- Seals the end cover of a small servo motor on a robot's wrist to IP67.
- Motor: flat round end face, 96 mm across. In its middle a position sensor, 37 mm across, stands 6 mm proud.
- Cover: a cast dome with the same 96 mm outline and a 3 mm wall. Four M4 screws on an 84 mm circle, evenly spaced, hold it. At each screw the wall bends inward round it, as far in as 34 mm from the centre.
- Neither face moves. The cover comes off only to reach the sensor or brake.
- Dust, water, traces of gear oil.
- 1,000 a year.

The sealing line isn't a plain ring. It follows the cover's 3 mm wall, which dodges inward past each screw. A flat gasket wide enough for the whole path is simpler than a cord in a winding groove.

So it's a disc of 96 mm, flush with both parts, with a 60 mm hole. The hole's edge lies 4 mm inside the innermost point of the wall, and the 37 mm sensor passes through with room to spare.

Four 4.5 mm holes let the screws through. The wall passes inside them, so a leak along a thread stays outside the seal.

NBR stands up to oil and water. It's 1 mm thick, and the screws press it to about 0.8 mm. It's cut from strip on a steel-rule die in one stroke.

The part in build123d (millimetres):

```python
"""Wrist motor gasket."""

import math
from collections import namedtuple
from build123d import *

Motor = namedtuple("Motor", "flange corner plate flats length spigot circle screw shaft stub key cover power pinion")
ORIGIN = (0, 0)


def polar(r, angle, about=ORIGIN):
    return about[0] + r * math.cos(math.radians(angle)), about[1] + r * math.sin(math.radians(angle))


def spaced(count, first=0):
    return [first + 360 * k / count for k in range(count)]


def bolt_circle(d, angles, z=0):
    return [Pos(*polar(d / 2, a), z) for a in angles]


PITCH = {3: 0.5, 4: 0.7, 5: 0.8, 6: 1, 8: 1.25, 10: 1.5, 12: 1.75, 16: 2, 20: 2.5, 24: 3}
CLEAR = {3: 3.4, 4: 4.5, 5: 5.5, 6: 6.6, 8: 9, 10: 11, 12: 13.5, 16: 17.5, 20: 22, 24: 25}
SMALL = Motor(flange=100, corner=129, plate=10, flats=92, length=120, spigot=80, circle=115, screw=6, shaft=19, stub=33, key=6, cover=16, power=17,
              pinion=(19, 14))
GASKET_T = 1
COVER_BOLTS = spaced(4, 22.5)
SINK_D = 11.2


def turned(profile):
    """A profile (r, z) revolved about Z."""
    with BuildPart() as part:
        with BuildSketch(Plane.XZ):
            Polygon(*profile, align=None)
        revolve(axis=Axis.Z)
    return part.part


def pilot_of(holes):
    """Diameter and full depth of the drill that starts these holes."""
    if holes.kind == "tap":
        pitch = holes.pitch or PITCH[holes.d]
        return round(holes.d - pitch, 1), holes.depth + 2 * pitch
    return round(holes.d) - 0.25 if holes.kind == "ream" else holes.d, holes.depth


def drill_holes(groups):
    for holes in groups:
        d, depth = pilot_of(holes)
        step = [(d / 2, holes.depth), (d / 2, depth)] if depth > holes.depth else []
        point = {"flat": 0, "ream": 0.3 * holes.d}.get(holes.kind, 0.3 * d)
        mouth = [(SINK_D / 2, 0), (d / 2, (SINK_D - d) / 2)] if holes.kind == "sink" else [(holes.d / 2, 0)]
        bit = turned([(r, -z) for r, z in [(0, 0), *mouth, (holes.d / 2, holes.depth), *step, (0, depth + point)]])
        add([place * bit for place in holes.places], mode=Mode.SUBTRACT)


def cover_screws(motor, z):
    return bolt_circle(motor.flats - 8, COVER_BOLTS, z)


def cap_d(motor):
    return motor.flats + 4


def blank(shape, *holes):
    """A flat blank: an outline less round holes (diameter, points) and other openings."""
    with BuildSketch() as flat:
        add(shape)
        for hole in holes:
            if isinstance(hole, tuple):
                with Locations(*hole[1]):
                    Circle(hole[0] / 2, mode=Mode.SUBTRACT)
            else:
                add(hole, mode=Mode.SUBTRACT)
    return flat.sketch


def gasket_blank(motor):
    with BuildSketch() as disc:
        Circle(cap_d(motor) / 2)
    return blank(disc.sketch, (motor.flats - 32, [ORIGIN]), (CLEAR[4], cover_screws(motor, 0)))


flat = gasket_blank(SMALL)
thickness = GASKET_T
holes = ()

with BuildPart() as plate:
    extrude(flat, thickness, dir=(0, 0, 1))
    drill_holes(holes)

result = plate.part
```
